- Purpose: hold the towel in use below a wall-mounted towel shelf.
- Datum: the level plane through the axes of the two side arms, which are 600 mm apart.
- Each arm is 16 mm in diameter with a 9 mm bore. A 9.1 mm hole in its underside, 153 mm from the wall, keeps full diameter to 1.5 mm below the axis and opens into the bore.
- The shelf's lowest surface is 8 mm below the datum. At least 75 mm must be free between it and the rail.
- Nothing may hang lower than 122 mm below the datum.
- Load: 30 N of wet towel.
- Steam, drips and cleaners; chrome look.
- Yearly need: 20,000.

Two upright holes and a clear space below suggest a single U of tube, with no joints except at the arms. It is light-drawn brass, C260, 9 × 1.2 mm, bent twice and chrome plated.

With the 30 N spread over 600 mm and the ends taken as free, the stress is 30 × 600/8/50.9 = 44 MPa. The drawn temper bears that easily and still bends: at a 28 mm radius the outer side stretches 4.5/28 = 16%.

The legs measure 98.5 mm from the run's axis to their ends. They stop 2 mm below the arms' axes, 0.5 mm short of the end of the full-diameter hole. The rail's underside is then 105 mm below the datum, with 88 mm free under the shelf. The legs must be equal, or the rail hangs out of level. Their open ends vent into the arms.

The part in FreeCAD (millimetres):

```python
"""Lower rail. The run's axis lies on the X axis and the legs rise toward +Y; the arms' axes are at Y = 100.5."""

import math

import FreeCAD as App
import Part
from FreeCAD import Vector

CENTRES = 600
DROP = 105  # arms' axes to the rail's underside
BEND_R = 28
ROD_D = 9  # the rail's tube
ROD_WALL = 1.2
ROD_SHORT = 2  # the legs end this far from an arm's axis, and vent into its bore
RAIL_LEG = DROP - ROD_D / 2 - ROD_SHORT
diameter = ROD_D
wall = ROD_WALL
leg = RAIL_LEG

half = CENTRES / 2
mid = BEND_R * (1 - math.sqrt(0.5))

p1 = Vector(-half, leg, 0)
p2 = Vector(-half, BEND_R, 0)
p3 = Vector(-half + BEND_R, 0, 0)
p4 = Vector(half - BEND_R, 0, 0)
p5 = Vector(half, BEND_R, 0)
p6 = Vector(half, leg, 0)

path = Part.Wire([
    Part.LineSegment(p1, p2).toShape(),
    Part.Arc(p2, Vector(-half + mid, mid, 0), p3).toShape(),
    Part.LineSegment(p3, p4).toShape(),
    Part.Arc(p4, Vector(half - mid, mid, 0), p5).toShape(),
    Part.LineSegment(p5, p6).toShape(),
])


def sweep_circle(radius):
    profile = Part.Wire([Part.Circle(p1, Vector(0, -1, 0), radius).toShape()])
    return path.makePipeShell([profile], True, False)


tube = sweep_circle(diameter / 2).cut(sweep_circle(diameter / 2 - wall))

result = tube
Part.show(result)
```
